The operating handle of a circuit breaker turns a crank behind a steel front plate, and this part must end its travel both ways: 125° clockwise to close and 40° anticlockwise to trip, seen from the front. With angles measured anticlockwise from the right about the handle's axis, the crank's sector, of radius 32, has its edges at 100° and 265° when at rest; it turns between 1.5 and 7.5 behind the plate on a hub of radius 14, and a link sweeps past from 7.75 behind the plate. A hand may push with 350 N at 140 from the axis, and 600 stops are needed a year for indoor switchgear.

Clockwise, the edge at 100° ends at 335°; anticlockwise, the edge at 265° ends at 305°. One block filling those 30° therefore stops both movements, each on a flat radial face.

It is laser-cut from 6 mild steel plate, welded to the back of the front plate and zinc-plated with it. At 6 thick it overlaps the crank by 4.5 and stays 1.75 short of the link.

The inner radius of 20 clears the hub by 6 and leaves 12 of the sector's edge to strike. The hand's 350 N x 140 is 49 N m, or 1.9 kN at the middle of that edge, radius 26. Over 12 x 4.5 this is 35 MPa, which plain mild steel bears without hardening. The block runs on to radius 44, 12 beyond the sector, so there is metal to weld outside the crank's sweep.

CAD program (OpenSCAD, mm):

```openscad
// Handle stop, seen from the front, with the handle's axis at the origin.
// z points forward: the face at z = 6 is welded to the back of the front plate.

$fn = 180;

HANDLE_CRANK_T = 6;
STOP_FROM = 305;
STOP_TO = 335;
STOP_INNER = 20;
STOP_OUTER = 44;

function arc(radius, start, end) =
    let (steps = ceil($fn * abs(end - start) / 360))
    [for (i = [0 : steps])
        let (a = start + (end - start) * i / steps)
        radius * [cos(a), sin(a)]];

module ring_sector(inner, outer, start, end) {
    polygon(concat(arc(outer, start, end), arc(inner, end, start)));
}

linear_extrude(height = HANDLE_CRANK_T)
    ring_sector(STOP_INNER, STOP_OUTER, STOP_FROM, STOP_TO);
```
